Four sloping legs carry a 380 kg test aircraft from its floor rails up to a plate with a lifting eye; this is the leg of one hand. Take the origin on the axis of the rail, a horizontal tube of 38.1 mm diameter that runs along x. The leg's axis starts there and meets the flat, horizontal underside of the plate at x = -366, y = -295, z = 1,390 mm. Both ends are welded. If the sling pulls unevenly, two legs may carry everything, which is 1,970 N along each. The aircraft stands outdoors in all seasons. Four legs of this hand are made a year.

Strength asks little here. A 38.1 × 3.25 mm tube has 356 mm² of section, so 1,970 N gives 5.5 MPa. I use it because the rail is the same diameter, so both are sawn from the same 6061-T6 stock.

The work is in the ends. The axis is 1,467 mm long and leans in two directions. The foot is coped with a 38.1 mm saddle that fits the rail, and the saddle's tips are left about 1.5 mm blunt so that they don't burn away in welding. The head is sawn at a slant, so that it lies flat under the plate.

A 3.2 mm hole lets weld gas out. It is 150 mm up the leg from the rail's axis, on the inner side, which overhangs slightly, so rain doesn't run straight in. But if it stayed open, a warm leg that cools in a shower could suck in water that runs down it. That water couldn't drain: it would stand up to 130 mm deep below the hole, and could split the foot when it freezes. So the hole is filled with neutral-cure silicone, which doesn't corrode aluminium, once the last weld on the leg has cooled.

The model, in CadQuery:

```python
"""Right pyramid leg.

The ends are given from the middle of the aircraft at ground level, where the brief's origin is (400, 325, 250).
The finished piece starts at the brief's origin, but lies along x.
"""

import math
import cadquery as cq

X = cq.Vector(1, 0, 0)
Z = cq.Vector(0, 0, 1)
TUBE = 38.1
WALL = 3.25
EAR_LAND = 1.5  # blunt tip of a saddle cut
VENT_D, VENT_AT = 3.2, 150  # lets the weld gas out of a closed tube; filled with silicone after the last weld
POST_Y = 325
FLOOR_Z = 250
APEX_Z = 1640
LEG_FOOT_X, LEG_TOP = 400, (34, 30)
CUP_D = 140

radius, spare = TUBE / 2, 2 * CUP_D

# The leg's own frame: x from foot to top, with the aircraft's x as its up
start = cq.Vector(LEG_FOOT_X, POST_Y, FLOOR_Z)
end = cq.Vector(*LEG_TOP, APEX_Z)
length = (end - start).Length
along = (end - start).normalized()
plane = cq.Plane(start, along, X - along * X.dot(along))

# Directions in the piece: the round tube under the foot, and the flat face at the top
foot_way = plane.toLocalCoords(start + X)
top_way = plane.toLocalCoords(start + Z)
toward = (X - foot_way * X.dot(foot_way)).normalized()
ear = math.sqrt(radius**2 - (radius - EAR_LAND) ** 2)

tube = (
    cq.Workplane("YZ", origin=(-spare, 0, 0))
    .circle(radius)
    .circle(radius - WALL)
    .extrude(length + 2 * spare)
)

# Foot: blunt the ears, then cut the saddle
foot_waste = (
    cq.Workplane(cq.Plane(toward * ear, foot_way, toward))
    .rect(2 * spare, 2 * spare)
    .extrude(-2 * spare)
)
saddle = (
    cq.Workplane(cq.Plane((0, 0, 0), toward * -1, foot_way))
    .circle(radius)
    .extrude(spare / 2, both=True)
)

# Top: flat and level in the aircraft
top_waste = (
    cq.Workplane(cq.Plane((length, 0, 0), None, top_way))
    .rect(2 * spare, 2 * spare)
    .extrude(2 * spare)
)

vent = (
    cq.Workplane("XY", origin=(VENT_AT, 0, -radius))
    .circle(VENT_D / 2)
    .extrude(2 * WALL)
)

result = tube.cut(foot_waste).cut(saddle).cut(top_waste).cut(vent)
```
